- Protects the cable of an ear-tag reader from a calf's teeth, between the stall's front plate and the reader.
- Datum: the front plate's face on the calf's side.
- The reader's housing starts 82.7 from that face; its cable comes out towards the plate.
- The cable is 5 across and passes the plate through a rubber grommet in a 14 mm hole. The grommet's lip stands 16.8 across on this side.
- A flange of the plate runs alongside, 17.7 from the cable's axis.
- A calf may push with 500 N anywhere along it.
- Manure, saliva and hosing. The plate is galvanised after welding. 1,600 a year.

With the plate at one end and the reader at the other, a plain tube leaves nothing to bite. It is sawn 82.0 long, so it stops 0.7 short of the housing and the reader can still be fitted.

The tube is 22.2 across with a 1.6 wall. Its 19.0 bore goes over the grommet's lip, and 6.6 remains to the flange beside it.

The worst push is at the free end: 500 × 82 / 499 mm³ = 82 MPa in the tube, well within mild steel's 235. The front plate round the weld is the softer part and is to be tested. Plastic conduit would be lighter, but calves chew it.

Mild steel also lets the tube be welded to the front plate and galvanised with it in one dip. The zinc runs out through the open end and the cable's hole, so no drain hole is needed. Tumbling takes the burrs off the sawn ends, where the cable passes.

CAD program (CadQuery, mm):

```python
"""Lead guard."""

import cadquery as cq

TUBE_WALL = 1.6
TOP_RAIL = 22.225
STALL_SHEET = 2.28
READER_Y = 185
READER_SIZE = 200

LEAD_GUARD = READER_Y - READER_SIZE / 2 - STALL_SHEET - 0.7
d = TOP_RAIL
wall = TUBE_WALL
length = LEAD_GUARD

pipe = cq.Workplane("XY").circle(d / 2).circle(d / 2 - wall).extrude(length)

result = pipe
```
